Nine cables rise through the middle of a rover's turning arm base. They must not chafe on its wooden disc or on the brackets around the hole. Design the lining.

- Disc: 12 mm thick, with an 82 mm hole. It turns 180 degrees each way; the cables twist.
- Cables: up to 5.5 mm thick, in two bundles that together reach 18 mm from the axis. They come up from below, leaning 40 degrees inward, and straighten in the hole.
- Steel bracket feet, 2 mm thick, lie on the disc's top and over the hole, to within 25.7 mm of the axis.
- A fixed gear cover lies 3.4 mm under the disc.
- The pull of the cables is light, upward or downward.
- Quantity: two a year.

The cables slide and twist here, so what counts is a smooth, round way in. I print it in ABS, in fine layers, as one turned shape.

The bore is 44 mm, which leaves 4 mm round the bundles. Below, it opens as a bell mouth to 73 mm, at a little over 45 degrees, so leaning cables lie on a slope and not on an edge. The throat is rounded to 6 mm.

The body fills the disc's hole with 0.1 mm a side for glue. A 1.5 mm flange underneath stops it from being pulled up through, and still clears the gear cover by 1.9 mm.

The top is flush with the disc, because the bracket feet lie across it. Only a lip rises, 6 mm high and 3 mm thick. Its outside is at 25 mm radius, just inside the feet, so it stands between their edges and the cables.

CAD program (CadQuery, mm):

```python
"""Turret liner. A bell mouth, glued into the turret disc from below and, but for its raised lip, flush with its top, which lies on z = 0."""

import cadquery as cq

LEAD_IN = 0.8
PLY = 12
TURRET_HOLE_R = 41
LINER_BORE_R, LINER_LIP, LINER_FLANGE = 22, (3, 6), (3, 1.5)  # width and height of lip and flange
GLUE_GAP = 0.2

outside, (lip, rise), (flange, drop) = TURRET_HOLE_R - GLUE_GAP / 2, LINER_LIP, LINER_FLANGE
liner = (
    cq.Workplane("XZ")
    .polyline([(LINER_BORE_R, rise), (LINER_BORE_R, -1), (LINER_BORE_R + PLY + drop + 1, -PLY - drop), (outside + flange, -PLY - drop), (outside + flange, -PLY), (outside, -PLY),
               (outside, -LEAD_IN), (outside - LEAD_IN, 0), (LINER_BORE_R + lip, 0), (LINER_BORE_R + lip, rise)])
    .close()
    .revolve(360, (0, 0, 0), (0, 1, 0))
)
liner = liner.edges(cq.selectors.BoxSelector((-1, -1, -1.1), (1, 1, -0.9))).fillet(6)
liner = liner.faces(">Z").edges().fillet(1.2)

result = liner
```
